Slats line the open forearm cuff of a wearable wooden hand and leave a bore of 65 mm diameter, with the next slat's centre 25° round the bore. Each is carried by four ribs, 3 mm thick and 30.5 mm apart from the first at x = 0; every rib has a notch that opens toward the arm, 3 mm deep, and grips 2.9 mm between two spring tongues. The forearm may press one slat outward with 35 N spread along its length, against bare skin or a sleeve, and 12,000 slats are needed a year.

The notches open inward, so the slat presses in from the arm's side and the arm's own pressure keeps it there. It is a flat strip of 3 mm birch plywood, laser-cut, 105 mm long.

Two flat slats 25° apart meet at 32.5 × tan 12.5° = 7.2 mm from their centre lines. I make the slat 14 mm wide, which leaves about 0.4 mm between neighbours at the inner face.

At each rib the strip narrows to a neck 3 mm wide, which the notch grips by 0.1 mm. The necks are 3.4 mm long for a 3 mm rib, so the panels on either side also locate the slat lengthwise. A panel carries about 12 N: 12 × 30.5 / 12 = 30 N·mm at a neck of 3 × 3 mm is 7 MPa.

Both long edges have recesses 1.5 mm deep, and the panels carry ornamental slits.

The model, in CadQuery:

```python
"""Cuff slat."""

from math import atan2, degrees, hypot
import cadquery as cq

T = 3
GAP = 0.2  # room between a rib and the panel on each side of it
SLIT = 2.2
CUFF_PITCH = 30.5
CUFF_RIBS = 4
SLAT_WIDTH = 14
SLAT_END = 6.8


def heading(a, b):
    return degrees(atan2(b[1] - a[1], b[0] - a[0]))


def apart(a, b):
    return hypot(b[0] - a[0], b[1] - a[1])


def slit(*points, width=SLIT):
    """A round-ended cut along a line of points."""
    runs = [
        cq.Workplane("XY", origin=((a[0] + b[0]) / 2, (a[1] + b[1]) / 2, 0))
        .slot2D(apart(a, b) + width, width, heading(a, b))
        .extrude(T)
        for a, b in zip(points, points[1:])
    ]
    cutter = runs[0]
    for run in runs[1:]:
        cutter = cutter.union(run)
    return cutter


def slat(edges):
    """Three panels on necks that press into the cuff ribs. edges: the sides that are recessed toward a neighbour."""
    half, neck, span = SLAT_WIDTH / 2, T / 2 + GAP, (CUFF_RIBS - 1) * CUFF_PITCH
    piece = (
        cq.Workplane("XY")
        .center(span / 2, 0)
        .rect(span + 2 * SLAT_END, SLAT_WIDTH)
        .extrude(T)
        .edges("|Z")
        .chamfer(2)
    )
    notches = (
        cq.Workplane("XY")
        .pushPoints([(k * CUFF_PITCH, side * (half + T / 2)) for k in range(CUFF_RIBS) for side in (-1, 1)])
        .rect(2 * neck, SLAT_WIDTH)
        .extrude(T)
    )
    piece = piece.cut(notches)

    for side in edges:
        start, end = (15, 27) if side < 0 else (4, 16)
        for a, b in ((start, end), (CUFF_PITCH + 3.5, 2 * CUFF_PITCH - 3.5), (span - end, span - start)):
            recess = (
                cq.Workplane("XY")
                .polyline([
                    (a, side * half),
                    (a + 1.5, side * (half - 1.5)),
                    (b - 1.5, side * (half - 1.5)),
                    (b, side * half),
                ])
                .close()
                .extrude(T)
            )
            piece = piece.cut(recess)

    for x0, sense in ((0, 1), (span, -1)):
        piece = piece.cut(slit(*((x0 - sense * (SLAT_END + neck) / 2, y) for y in (-3.2, 3.2))))
        for y, jog in ((2.2, 14), (-2.2, 17)):
            path = ((5.5, -0.7), (jog, -0.7), (jog + 1.4, 0.7), (25, 0.7))
            piece = piece.cut(slit(*((x0 + sense * x, y + dy) for x, dy in path)))

    for y in (-2.2, 2.2):
        for a, b in ((5, 6.5), (10.3, 20.2), (24, 25.5)):
            piece = piece.cut(slit((CUFF_PITCH + a, y), (CUFF_PITCH + b, y)))
    return piece


result = slat((-1, 1))
```
